- Links an idler's axle bolt to the threaded rod that tensions a rubber track; one at each end of each idler's axle.
- Datum: the axle bolt's axis, on the outer face of the beam's flange.
- Axle bolt: M10, with a 22 mm flange under its head. It clamps the part to the flange and slides along a slot with it when loosened.
- Rod: M10, parallel to the flange and 15 mm out from it. It starts 25 mm from the bolt's axis, where it is welded to the part, and runs on to a fixed lug.
- Load: when the machine reverses at full torque, the rod pushes with up to 1,130 N toward the axle bolt.
- Mud and stones.
- Needed: 3,200 a year.

The rod pushes 15 mm above the surface that holds the part, so bending decides the thickness. An angle of 4 mm mild steel, 34 mm wide, does the job: about the plate's middle the moment is 1,130 × 13 = 14.7 N m, and 34 × 4² / 6 = 91 mm³ gives 162 MPa. A 3 mm plate would see about 300 MPa, above the steel's 235.

It is laser-cut with one bend, which needs no tool of its own even at this number.

The upright leg's outer face stands at 25 mm, ready for the rod's weld, and the leg is 27 mm high. The inside bend starts 17 mm from the bolt, clear of the 11 mm radius of its head. Behind the bolt a 20 mm tail presses on the beam when the rod's push tries to lift the bent end.

The bolt hole is 10.5 mm, and the free corners are rounded by 4 mm.

The model, in CadQuery:

```python
"""Tension bracket. Its origin is the axle bolt, on the beam's flange."""

import cadquery as cq

PLATE = 4  # the bracket's thickness
ROD_FROM = 25
BRACKET_W, BRACKET_H, BRACKET_TAIL = 34, 27, 20

inside = ROD_FROM - PLATE  # the leg's inner face
bend = 2 * PLATE  # the outside radius of the fold; the inside radius is PLATE

bracket = (
    cq.Workplane("XZ")
    .moveTo(-BRACKET_TAIL, 0)
    .lineTo(ROD_FROM - bend, 0)
    .tangentArcPoint((ROD_FROM, bend), relative=False)
    .lineTo(ROD_FROM, BRACKET_H)
    .lineTo(inside, BRACKET_H)
    .lineTo(inside, bend)
    .tangentArcPoint((ROD_FROM - bend, PLATE), relative=False)
    .lineTo(-BRACKET_TAIL, PLATE)
    .close()
    .extrude(BRACKET_W / 2, both=True)
    .edges("(|Z and <X) or (|X and >Z)")
    .fillet(4)
    .faces("<Z")
    .workplane(origin=(0, 0, 0))
    .hole(10.5)
)

result = bracket
```
